- Anchors five tapping screws that hold down the key clamp of a thumb piano. It sits out of sight under the 4 mm mahogany face.
- Datum: underside of the face, middle of the screw line.
- Screws: ST3.9, at 0, ±23 and ±40.25 mm along the line, reaching 19.5 mm below the datum. The last 3.1 mm is point.
- Permanent pull: 360 N a screw on average, about 430 N on the middle one, for the life of the instrument.
- Room: 97 mm between side walls and 23.5 mm down to the lid. Rear wall 20 mm behind the screw line, its corners rounded to 9 mm.
- The face must stay free to vibrate from 15 mm ahead of the line onward.
- Goes in through the open back; indoor humidity; 30,000 a year.

The pull never lets up, so the thread needs depth in a dense wood. Beech 22 mm thick takes the whole 19.5 mm of screw, of which about 16 mm is full thread. I estimate its lasting hold at 460 N or more, to be confirmed by a long load test.

The block is crosscut from strip, with the grain along its 96 mm length, so the screws bite across the grain. A width of 24 mm leaves 12 mm, three screw diameters, from each pilot's centre to the long sides. It also ends 3 mm short of the zone that must vibrate.

The side walls limit the length, so the outer pilots are only 7.75 mm from the ends. Pilots of 2.9 mm reduce the risk of splitting there. They go right through, which makes drilling depth uncritical.

CAD program (FreeCAD, mm):

```python
"""Backing block."""

import FreeCAD as App
import Part
from FreeCAD import Vector

BLOCK_L, BLOCK_W, BLOCK_T = 96, 24, 22  # backing block for the screws
PILOT_D = 2.9
NOTES = "D6 B5 G5 E5 C5 A4 F4 D4 C4 E4 G4 B4 D5 F5 A5 C6 E6".split()
TINE_PITCH = 5.75
MIDDLE = len(NOTES) // 2
TINE_XS = [(key - MIDDLE) * TINE_PITCH for key in range(len(NOTES))]
SCREW_XS = [TINE_XS[MIDDLE + step] for step in (-7, -4, 0, 4, 7)]

block = Part.makeBox(
    BLOCK_L, BLOCK_W, BLOCK_T, Vector(-BLOCK_L / 2, -BLOCK_W / 2, -BLOCK_T)
)
for x in SCREW_XS:
    block = block.cut(
        Part.makeCylinder(PILOT_D / 2, BLOCK_T + 2, Vector(x, 0, -BLOCK_T - 1))
    )

result = block
Part.show(result)
```
